Two leads, 6 and 5 mm thick with plugs of 14 and 9 mm, must cross a belt drive in a robot's forearm and go down through the hollow axis of its pulley. Design the part that carries them. Take the pulley's axis and a boss face square to it as datum. Two bosses, each 11 mm across with an M4 thread, share that face, 100 mm from the axis along the belt and 10 mm to each side of its centre line. The belt runs 23.5 to 32.5 mm above the boss face, with its strands about 18 mm to each side. The pulley's flange, 41 mm across, reaches 34 mm high; a cover closes the room at 50. The leads enter a 16 mm sleeve on the axis that turns ±130° with the wrist, and must not chafe. 400 a year.

The shortest way past the belt is up between its strands, so this is a narrow strip with one step. It is laser-cut from 1.5 mm DC01, which bends well, folded twice on the brake and zinc plated.

The foot is 30 wide for the two screws and lies below the belt. The strip then narrows to 16 mm, enough for both leads side by side and well clear of the strands. A 40° ramp lifts it by 36 mm between 88 and 45 mm from the axis. Its top passes 2 mm above the pulley's flange and leaves the leads room under the cover. That gap is too small for bends of ordinary accuracy: 1° out at each lowers the far end of the top by 1.8 + 1.0 = 2.8 mm, onto the turning pulley. So the drawing holds the underside of the whole top 36 to 37 mm above that of the foot; the model shows the lower limit. At 37 mm the leads still have 11.5 mm between strip and cover. The brake alone can't keep within this, as half a degree at each bend already moves the far end by 1.4 mm. Each guide is therefore checked on a gauge after folding, and set by hand where it is out, before it is plated. Inside radii of 8 mm keep the bends gentle. Two cable ties round the ramp hold the leads on it and off the belt.

Over the axis the strip widens to a 27 mm ring with an 18 mm hole. The 14 mm plug passes it, and a split rubber grommet then keeps the leads off the steel and the sleeve's rim.

The model, in build123d:

```python
"""Lead guide."""

from collections import namedtuple
from math import asin, atan2, cos, degrees, dist, radians, sin, tan
from build123d import *

def polar(radius, angle, centre=(0, 0)):
    return centre[0] + radius * cos(radians(angle)), centre[1] + radius * sin(radians(angle))


def grid(us, vs):
    return [(u, v) for u in us for v in vs]


def rectangle(u0, u1, v0, v1, radius=0):
    return [(u0, v0, radius), (u1, v0, radius), (u1, v1, radius), (u0, v1, radius)]


Round = namedtuple("Round", "u v r")  # in an outline: it runs round this circle; r is negative where it turns clockwise
Sheet = namedtuple("Sheet", "thickness outline holes windows bends", defaults=((), (), ()))
Bend = namedtuple("Bend", "start end angle radius wider", defaults=(1,))  # what lies left of the line from start to end, and up to so much wider, is folded up, or down where the angle is negative
O = (0, 0)
CLEAR = {3: 3.4, 4: 4.5, 5: 5.5, 6: 6.6, 8: 9, 10: 11, 12: 13.5, 16: 18}
GUIDE_Y, GUIDE_T, GUIDE_HALF, GUIDE_ANGLE, GUIDE_R, GUIDE_HOLES = (116, 152), 1.5, 8, 40, 8, grid((100,), (-10, 10))  # heights of the undersides of foot and top, of which only the difference counts (the boss face is at 116 here, and at z = 0 in the model); lengths are from the pulley's axis, along the belt
# on the drawing the height of the whole top over the foot is 36 +1/0, gauged after folding: the pulley turns 2 below it
GUIDE_EYE = (18, 27)  # hole, outside
CUT = Mode.SUBTRACT
WAYS = {"+X": (1, 0, 0), "-X": (-1, 0, 0), "+Y": (0, 1, 0), "-Y": (0, -1, 0), "+Z": (0, 0, 1), "-Z": (0, 0, -1)}


def spot(axis, level, at=O):
    """The point at that level of an axis; at gives the other two coordinates in x, y, z order."""
    return Vector({"X": (level, *at), "Y": (at[0], level, at[1]), "Z": (*at, level)}[axis[-1]])


def on(way, level, at=O, turn=0):
    """A place whose z points that way."""
    return Plane(spot(way, level, at), (0, 1, 0) if way[1] == "X" else (1, 0, 0), WAYS[way]).location * Rot(0, 0, turn)


def across(axis, level):
    return {"X": Plane.YZ.offset(level), "Y": Plane.XZ.offset(-level), "Z": Plane.XY.offset(level)}[axis]


def corners(outline):
    """For each corner (u, v), rounded corner (u, v, radius) or Round: where the outline meets it, where it leaves, and the circle."""
    def tangent(a, b):
        heading = atan2(b.v - a.v, b.u - a.u) - asin((b.r - a.r) / dist(a[:2], b[:2]))
        return [(c.u + c.r * sin(heading), c.v - c.r * cos(heading)) for c in (a, b)]

    nodes = [p if isinstance(p, Round) else Round(*p[:2], 0) for p in outline]
    lines, out = [tangent(a, b) for a, b in zip(nodes, nodes[1:] + nodes[:1])], []
    for k, (p, node) in enumerate(zip(outline, nodes)):
        if node.r or len(p) < 3 or not p[2]:
            out.append((lines[k - 1][1], lines[k][0], node))
            continue
        come, go = (degrees(atan2(b[1] - a[1], b[0] - a[0])) for a, b in (lines[k - 1], lines[k]))
        turn = (go - come + 180) % 360 - 180
        leg, r = p[2] * tan(radians(abs(turn)) / 2), p[2] if turn > 0 else -p[2]
        meet = polar(-leg, come, p)
        out.append((meet, polar(leg, go, p), Round(*polar(r, come + 90, meet), r)))
    return out


def shape(outline, plane=Plane.XY):
    """The sketch of an outline."""
    with BuildSketch(mode=Mode.PRIVATE) as sketch:
        if len(outline) == 1:
            with Locations(outline[0][:2]):
                Circle(outline[0].r)
        else:
            stops = corners(outline)
            with BuildLine():
                for (meet, leave, c), following in zip(stops, stops[1:] + stops[:1]):
                    if c.r:
                        a, b = (degrees(atan2(p[1] - c.v, p[0] - c.u)) for p in (meet, leave))
                        sweep = (b - a) % 360 if c.r > 0 else -((a - b) % 360)
                        ThreePointArc(meet, polar(abs(c.r), a + sweep / 2, c), leave)
                    if dist(leave, following[0]) > 1e-6:
                        Line(leave, following[0])
            make_face()
    return plane * sketch.sketch.face()


def prism(axis, outline, start, end, edge=0, draft=0, mode=Mode.ADD):
    """Extrudes an outline along an axis; edge rounds the rim at the end, or at (start, end)."""
    with BuildPart(mode=Mode.PRIVATE) as feature:
        extrude(shape(outline, across(axis, start)), end - start, dir=WAYS["+" + axis], taper=draft)
        for level, radius in zip((start, end), edge if isinstance(edge, tuple) else (0, edge)):
            if radius:
                fillet(feature.edges().filter_by_position(getattr(Axis, axis), level - 0.01, level + 0.01).filter_by(getattr(Axis, axis), reverse=True), radius)
    return add(feature.part, mode=mode)


def spun(profile):
    """A profile of (radius, height) revolved about z."""
    with BuildPart(mode=Mode.PRIVATE) as feature:
        revolve(shape(profile, Plane.XZ), Axis.Z)
    return feature.part


def pattern(solid, places, mode=Mode.ADD):
    return add([place * solid for place in places], mode=mode)


def turned(axis, profile, points=(O,), mode=Mode.ADD):
    return pattern(spun(profile), [on("+" + axis, 0, p) for p in points], mode)


def drums(axis, points, d, start, end, edge=0, mode=Mode.ADD):
    return turned(axis, [(0, start), (d / 2, start), (d / 2, end, edge), (0, end)], points, mode)


def k_factor(bend, thickness):
    return 0.38 if bend.radius <= thickness else 0.43 if bend.radius <= 3 * thickness else 0.5


def allowance(bend, thickness):
    return radians(abs(bend.angle)) * (bend.radius + k_factor(bend, thickness) * thickness)


def sheet(part):
    """A blank with its holes and windows, folded along its bends, the outermost first."""
    t = part.thickness
    with BuildPart(mode=Mode.PRIVATE) as blank:
        prism("Z", part.outline, 0, t)
        for u, v, d in part.holes:
            drums("Z", [(u, v)], d, 0, t, mode=CUT)
        for window in part.windows:
            prism("Z", window, 0, t, mode=CUT)
    solid = blank.part
    for bend in part.bends:
        length, zone = dist(bend.start, bend.end), allowance(bend, t)
        line = Plane((*bend.start, 0), Vector(bend.end) - Vector(bend.start), (0, 0, 1)).location * Pos(0, -zone / 2)
        hinge = Axis((0, 0, t + bend.radius if bend.angle > 0 else -bend.radius), (1 if bend.angle > 0 else -1, 0, 0))
        beyond = lambda v: line * Solid.make_box(length + 2 * bend.wider, 500, 400, Plane((-bend.wider, v, -200)))
        flange = (Pos(0, -zone) * line.inverse() * (solid & beyond(zone)).solid()).rotate(hinge, abs(bend.angle))
        knee = Solid.revolve(shape(rectangle(0, length, 0, t), Plane.XZ), abs(bend.angle), hinge)
        solid = solid - beyond(0) + line * knee + line * flange
    return add(solid)


GUIDE_KNEE, GUIDE_RAMP = 88, (GUIDE_Y[1] - GUIDE_Y[0]) / sin(radians(GUIDE_ANGLE))
GUIDE_TOP = GUIDE_KNEE - GUIDE_RAMP * cos(radians(GUIDE_ANGLE))  # where the ramp ends
GUIDE_UP, GUIDE_DOWN = (r * tan(radians(GUIDE_ANGLE / 2)) - radians(GUIDE_ANGLE / 2) * (GUIDE_R + GUIDE_T / 2) for r in (GUIDE_R + GUIDE_T, GUIDE_R))  # from each corner of the underside to its bend line
GUIDE_AXIS = GUIDE_KNEE - GUIDE_RAMP + 2 * (GUIDE_UP + GUIDE_DOWN) - GUIDE_TOP  # where the pulley's axis lies in the flat
GUIDE = Sheet(GUIDE_T, [(106, -15, 3), (106, 15, 3), (94, 15, 2), (94, GUIDE_HALF), (GUIDE_AXIS + 22, GUIDE_HALF, 6), Round(GUIDE_AXIS, 0, GUIDE_EYE[1] / 2), (GUIDE_AXIS + 22, -GUIDE_HALF, 6), (94, -GUIDE_HALF), (94, -15, 2)],
              [(*p, CLEAR[4]) for p in GUIDE_HOLES] + [(GUIDE_AXIS, 0, GUIDE_EYE[0])], [],
              [Bend((u, -GUIDE_HALF), (u, GUIDE_HALF), angle, GUIDE_R, GUIDE_EYE[1] / 2) for u, angle in ((GUIDE_KNEE - GUIDE_RAMP + 2 * GUIDE_UP + GUIDE_DOWN, -GUIDE_ANGLE), (GUIDE_KNEE + GUIDE_UP, GUIDE_ANGLE))])

with BuildPart() as part:
    sheet(GUIDE)

result = part.part
```
